Vial stations hang under a beam, each on 6 mm thick hanger plates. This part sits under a plate and passes the holding bolt's pull into it.

Datum: the bolt's axis, at the plate's underside. The bolt is a stock M5 x 35, put in from below. Its nut's thread lies 8.1 to 14 mm above the datum, and the slot's roof is at 15.3 mm. On some stations a 1.5 mm sheet lies between plate and part. A vertical cheek plate has its face 10 mm to one side of the axis. Two countersunk M3 x 12 screws come down through the hanger 13 mm to the other side, 15 and 39 mm behind the axis.

The cheek can be on the left or the right, and I want one part for both. The station's weight loads the bolt with 55 N at most. Solvent may drip on it. 1,200 a year.

What fixes the height is the bolt. An M5 x 35 must fill the nut but not touch the slot's roof, so its head has to bear 20.3 mm below the hanger. The tip then stands at 14.7 mm, 0.6 mm short of the roof, and with the extra sheet at 13.2 mm it still holds 5 mm of thread. I make the block 27 mm high with a counterbore 6.7 mm deep, which also hides the 5 mm head.

To serve either side, the block is the same from end to end. It has a bolt hole 27 mm each side of its middle and M3 threads 12 mm each side, so turning it half round puts a hole under the bolt again. One bolt hole stays empty.

It is milled from 6061 bar in two set-ups and painted. The body is 26 x 68 mm, under a 5 mm top step of 27 x 70 mm. One long side lies against the cheek. Beside the bolt's own preload, 55 N does not matter.

The part in CadQuery (millimetres):

```python
"""Hanger block."""

import cadquery as cq

PITCH = {2.5: 0.45, 3: 0.5, 4: 0.7, 5: 0.8, 6: 1}  # ISO 261 threads
CLEARANCE = {2.5: 2.9, 3: 3.4, 4: 4.5, 5: 5.5}  # ISO 273 medium holes
COUNTERBORE = {2.5: 5.2, 3: 6.2, 4: 7.6, 5: 9.5}
SLOT_Y = 30
CHEEK_T = 6
HANGER_REACH = 13
HANGER_HOLES_Y = (45, 69)
BLOCK_W, BLOCK_L, BLOCK_H, BLOCK_Y, BLOCK_SINK = 26, 70, 27, 57, 6.7


def tapped(points, size, depth):
    """A blind thread, with the core hole three pitches deeper."""
    return points.cboreHole(size - PITCH[size], size, depth, depth + 3 * PITCH[size])


def make_hanger_block():
    """Symmetric from end to end, so that it serves on either side of a cheek.

    The origin lies on the top face, midway between the two bolt holes, with z up and y to the rear.
    As drawn, the cheek is on the left (-x) and the bolt's axis is at x = 0, y = -27.
    """
    near = CHEEK_T / 2 - HANGER_REACH
    top = cq.Workplane("XY", origin=(near, 0, -5)).box(
        BLOCK_W + 1, BLOCK_L, 5, centered=(False, True, False)
    )
    body = cq.Workplane("XY", origin=(near, 0, -BLOCK_H)).box(
        BLOCK_W, BLOCK_L - 2, BLOCK_H - 5, centered=(False, True, False)
    )
    block = (
        top.union(body)
        .faces("<Z")
        .workplane(origin=(0, 0, -BLOCK_H))
        .pushPoints([(0, side * (BLOCK_Y - SLOT_Y)) for side in (-1, 1)])
        .cboreHole(CLEARANCE[5], COUNTERBORE[5], BLOCK_SINK, BLOCK_H)
    )
    hanger_holes = (
        block.faces(">Z")
        .workplane(origin=(0, 0, 0))
        .pushPoints([(HANGER_REACH, y - BLOCK_Y) for y in HANGER_HOLES_Y])
    )
    return tapped(hanger_holes, 3, 8)


result = make_hanger_block()
```
